Above an incubator's chamber, which reaches 180 °C, sits the blower's motor. The part between them keeps heat from the motor and the case's top, and closes the hot-air jacket round the chamber.

Datum: chamber's axis for x and z, case's front face for y.

- Side insulation has its inner faces at x ±244 mm. The chamber's flange ends at y 20.9, the rear insulation begins at y 575.
- Heater leads on the chamber's roof reach z 306.4.
- The motor's underside lies at z 345.9; the case's top rails reach down to z 366.8.
- An 18 mm shaft sleeve passes at x 120, y 440. Three 12 mm spacers stand round it on a 33 mm radius, at 0°, 120° and 240° from the x direction. Hot air must not stream up past them.
- Loss: at most 70 W with 155 K across the part.
- It carries no load.

The yearly quantity is 1,000.

The room between heater leads and motor is 39.5 mm, and the board should use nearly all of it. I take 38 mm ceramic fibre board, from z 307 to 345: it clears the leads by 0.6 mm and the motor by 0.9 mm. A 50 mm board would reach into the motor.

At 0.06 W/mK the loss is 0.488 x 0.554 x 0.06 x 155 / 0.038 = 66 W, within the limit.

The board is sawn to 488 x 554 mm, which fills the space between the side boards, the flange and the rear board. Its edges therefore close the jacket without extra strips.

The four bores are close fits: 18.5 mm for the shaft sleeve and 12.5 mm for each spacer, 0.25 mm of gap all round. One large opening for the whole group would be simpler to cut, but it would let hot air rise straight onto the motor.

The model, in build123d:

```python
"""Top insulation. Here z = 0 is the board's underside, 307 mm above the chamber's axis; x and y are as in the brief."""

from math import cos, radians, sin
from build123d import *

THIN = 0.91
PILLAR_L = 20
WOOL = 50
WOOL_THIN = 38
JACKET_X = 244
JACKET_Y = 575
FLANGE_Y = THIN + PILLAR_L
WOOL_Y = FLANGE_Y + 0.15
BLOWER = (120, 440)
MOTOR_PCD = 66
MOTOR_STUDS = [(MOTOR_PCD / 2 * cos(radians(a)), MOTOR_PCD / 2 * sin(radians(a))) for a in (0, 120, 240)]


def block(x, y, z, mode=Mode.ADD):
    with Locations((x[0], y[0], z[0])):
        Box(x[1] - x[0], y[1] - y[0], z[1] - z[0], align=Align.MIN, mode=mode)


def mid(length):
    return -length / 2, length / 2


def holes(places, d, depth=4):
    with Locations(*places):
        Cylinder(d / 2, 2 * depth, mode=Mode.SUBTRACT)


with BuildPart() as p:
    block(mid(2 * JACKET_X), (WOOL_Y, JACKET_Y), (0, WOOL_THIN))
    holes([BLOWER], 18.5, WOOL)
    holes([Pos(BLOWER) * Pos(at) for at in MOTOR_STUDS], 12.5, WOOL)

result = p.part
```
